A vehicle drags a weighted rope over the seabed and must be able to drop it. This part holds the release hook. Datum: the hook's pivot; x forward, z up from it, square to the seat.

- Seat: a face 60 mm wide at z 15, with M6 threads at x −13 and 44, y ±23. It is mounted 25 degrees nose down.
- Hook: 9.5 mm thick, on a 10 mm pin. Its boss reaches 13 mm ahead of the pivot and up to z 13. It swings 30 degrees and, when shut, must stop with its upper edge at z −2, ahead of the pivot.
- The rope's 12 mm pin rests on the hook at z −36, between swivel cheeks 36 mm apart. The hook's seat slopes 24 degrees and pushes the pin forward.
- The pin must stay on the shut hook and slide off once it opens, with the rope hanging plumb or trailing 45 degrees aft.
- An 8 mm safety pin crosses at x 26, z −9.5.
- Rope pull: 2 kN. Sea water. 25 a year.

Mounted nose down, the hook's seat slopes 24 + 25 = 49 degrees. With the rope plumb, the pull tries to slide the pin off it with 2,000 × tan 49° = 2,300 N, so something fixed must stand in its way. Two horns reach down to z −50, one on each side of the hook. Together they are 34 mm wide, which leaves 1 mm to each of the swivel's cheeks.

A notch across them is round over the pin and opens downward. Its front face leans 25 degrees, so it is plumb once the block is mounted. Its rear face leans 20 degrees the other way, which makes 45 degrees from plumb, so a trailing rope slides out too.

A 10.5 mm channel takes the hook. Its roof at z −2, ahead of x 19, is the hard stop; behind that it is open up to the seat, for the hook's boss. Pivot and safety pin cross both cheeks, drilled from the side in one setting so that they line up.

I mill the block from 316 bar, because pins wear on it in sea water. The body is 72 × 60 × 32 mm.

CAD program (OpenSCAD, mm):

```openscad
// Rope block.

$fn = 96;
eps = 0.01;

CLEAR_6 = 6.6;  // ISO 273 medium
BEAM_W = 60;
BEAM_LOW = -289;
PIVOT_Z = -304;
ROPE_TILT = 25;
BLOCK_FROM = -20;
BLOCK_TO = 52;
BLOCK_LOW = -17;
BLOCK_SLOT = 10.5;
BLOCK_FORK = 14;
BLOCK_STOP = -2;
DECK_PIN_AT = [26, -9.5];
DECK_HOLE_D = 8.2;
ROPE_DROP = 36;
// these horns bear on the pin, between the swivel's cheeks
ROPE_HORN_W = 34;
ROPE_HORN_LOW = -50;
ROPE_HORN_RAKE = 20;
BLOCK_TOP = BEAM_LOW - PIVOT_Z;
BLOCK_SCREWS = [for (x = [-13, 44], y = [-23, 23]) [x, y]];
PIVOT_D = 10;
SWIVEL_PIN_D = 12;
PIN_PLAY = 0.1;

function polar(r, angle) = [r * cos(angle), r * sin(angle)];

// Hole from side to side, at = [x, z]
module side_hole(at, d) {
    translate([at[0], 0, at[1]])
        rotate([90, 0, 0])
            cylinder(h = BEAM_W + 2, d = d, center = true);
}

module make_anchor_block() {
    translate([0, 0, BLOCK_LOW])
        difference() {
            translate([BLOCK_FROM, -BEAM_W / 2, 0])
                cube([BLOCK_TO - BLOCK_FROM, BEAM_W, BLOCK_TOP - BLOCK_LOW]);
            translate([0, 0, -eps])
                linear_extrude(BLOCK_TOP - BLOCK_LOW + 2 * eps) {
                    hull()
                        for (x = [BLOCK_FORK - 50, BLOCK_FORK])
                            translate([x, 0]) circle(d = BLOCK_SLOT);
                    for (at = BLOCK_SCREWS)
                        translate(at) circle(d = CLEAR_6);
                }
        }
}

// Round over the pin; in front it is plumb once the block is tilted, and behind it is raked, so that a rope that trails slides off too.
module rope_notch(low) {
    r = SWIVEL_PIN_D / 2 + 0.3;
    steps = 36;
    sweep = 180 - ROPE_HORN_RAKE - ROPE_TILT;
    round_top = [for (i = [0 : steps]) polar(r, ROPE_TILT + sweep * i / steps) - [0, ROPE_DROP]];
    front = round_top[0];
    rear = round_top[steps];
    polygon(concat(
        [[front[0] + (front[1] - low) * tan(ROPE_TILT), low]],
        round_top,
        [[rear[0] - (rear[1] - low) * tan(ROPE_HORN_RAKE), low]]
    ));
}

module horns() {
    width = ROPE_HORN_W;
    low = ROPE_HORN_LOW;
    difference() {
        translate([BLOCK_FROM, -width / 2, low])
            cube([-2 * BLOCK_FROM, width, BLOCK_LOW - low + eps]);
        rotate([90, 0, 0])
            linear_extrude(width + 2, center = true)
                rope_notch(low - eps);
    }
}

difference() {
    union() {
        horns();
        make_anchor_block();
    }
    // its roof is the hook's hard stop
    translate([-2 * BLOCK_TO, -BLOCK_SLOT / 2, BLOCK_STOP - 60])
        cube([4 * BLOCK_TO, BLOCK_SLOT, 60]);
    side_hole([0, 0], PIVOT_D + PIN_PLAY);
    side_hole(DECK_PIN_AT, DECK_HOLE_D);
}
```
